This bracket holds the reducer that drives a lift's gear. The datum is the reducer's axis, which lies level, at its mounting face.

- Reducer: pilot 50, four M6 threads on a 66 circle, round body of 80 behind the face. On the shaft side the pinion starts 13 mm from the face.
- Chassis: two milled plinths, each about 43 x 19 mm, 77.3 mm below the axis. They stand 32 mm to each side of it, with their middles 12 mm behind the face. Screws can come from beneath.
- The gears run at fixed centres, which must return after a repair.
- The teeth pull the pinion up with 3.5 kN, 29 mm in front of the face.
- The lowered lift frame comes to 139 mm above the plinths.
- Two cables need tying points near the top.
- 1,500 a year.

The gear centres depend on the distance from feet to bore, so I mill both on one solid block of 6061, 40 x 90 x 123 mm.

An 81 mm pocket takes the reducer's body and leaves an 8 mm web for its flange. With low screw heads the web still clears the pinion. The pocket's walls, 4.5 mm at the thinnest, box the web in and stiffen it.

The upward pull acts in front of the feet and tips the bracket about its rear edge: 3.5 × 61 = 214 N m. Four M8 screws in a 22 x 64 pattern hold it, and the front two see about 3.2 kN each. Between each pair is a 6 mm dowel hole, so the bracket returns to its place.

The cable ties get M4 holes at one upper corner, one in the top and one in the side, where the round pocket leaves at least 16 mm of metal.

CAD program (CadQuery, mm):

```python
"""Lift bracket. The origin is in the plane of the reducer's mounting face, but at the level of the feet, 77.3 mm below the reducer's axis; the shaft points to -x."""

import math
import cadquery as cq

CLEAR = {3: 3.4, 4: 4.5, 5: 5.5, 6: 6.6, 8: 9, 10: 11}  # clearance holes, ISO 273
SIDES = (-1, 1)
UP = (0, 0, 1)
DOWN = (0, 0, -1)
RIGHT = (1, 0, 0)
FRONT = (0, 1, 0)


def polar(r, angle):
    return r * math.cos(math.radians(angle)), r * math.sin(math.radians(angle))


def corners(x, y):
    return [(sx * x, sy * y) for sy in SIDES for sx in SIDES]


SEAT_Z = 61
DOWEL_D, DOWEL_L = 6, 20  # ISO 2338 m6, half of it in each piece
DOWEL_HOLE = DOWEL_L / 2 + 2
PLANET_D = 80
PLANET_PILOT = 50
PLANET_PCD = 66
SHAFT_Y = (-79, 131)
SHAFT_Z = 115
LIFT_MODULE = 2.5
LIFT_TEETH = (54, 18)
MESH_ANGLE = 15
LIFT_CENTRES = polar(LIFT_MODULE * sum(LIFT_TEETH) / 2, MESH_ANGLE)
LIFT_DRIVE = (-10, SHAFT_Y[1] + LIFT_CENTRES[0], SHAFT_Z + LIFT_CENTRES[1])  # middle of the reducer's face
BRACKET_T, BRACKET_W, BRACKET_H, BRACKET_WEB, BRACKET_AXIS = 40, 90, 123, 8, LIFT_DRIVE[2] - SEAT_Z  # the reducer's bracket; the teeth pull it up with 3.5 kN
BRACKET_X = BRACKET_T / 2 - BRACKET_WEB
BRACKET_HOLES = (11, 32)
LIFT_BRACKET_SCREWS, LIFT_BRACKET_DOWELS = [(BRACKET_X + x, y) for x, y in corners(*BRACKET_HOLES)], [(BRACKET_X, end * BRACKET_HOLES[1]) for end in SIDES]
TIE_TAP = 12
BRACKET_TIES = {"shelf camera": cq.Plane((BRACKET_X, 28, BRACKET_H), FRONT, UP), "home switch": cq.Plane((2, BRACKET_W / 2, BRACKET_H - 12), RIGHT, FRONT)}

reducer_face = cq.Workplane(cq.Plane((0, 0, BRACKET_AXIS), FRONT, RIGHT))
underside = cq.Workplane(cq.Plane((0, 0, 0), RIGHT, DOWN))

bracket = (
    cq.Workplane("XY")
    .box(BRACKET_T, BRACKET_W, BRACKET_H, centered=(True, True, False))
    .translate((BRACKET_X, 0, 0))
)
bracket = (
    bracket.copyWorkplane(reducer_face)
    .circle(PLANET_D / 2 + 0.5)
    .cutBlind(BRACKET_T)
    .pushPoints([(0, 0)])
    .cskHole(PLANET_PILOT, PLANET_PILOT + 1, 90)
    .polarArray(PLANET_PCD / 2, 45, 360, 4)
    .hole(CLEAR[6])
)
bracket = (
    bracket.copyWorkplane(underside)
    .pushPoints(LIFT_BRACKET_SCREWS)
    .hole(8, 18)
    .pushPoints(LIFT_BRACKET_DOWELS)
    .cskHole(DOWEL_D, DOWEL_D + 1, 90, DOWEL_HOLE)
)
for plane in BRACKET_TIES.values():
    bracket = bracket.copyWorkplane(cq.Workplane(plane)).pushPoints([(0, 0)]).hole(4, TIE_TAP)

result = bracket
```
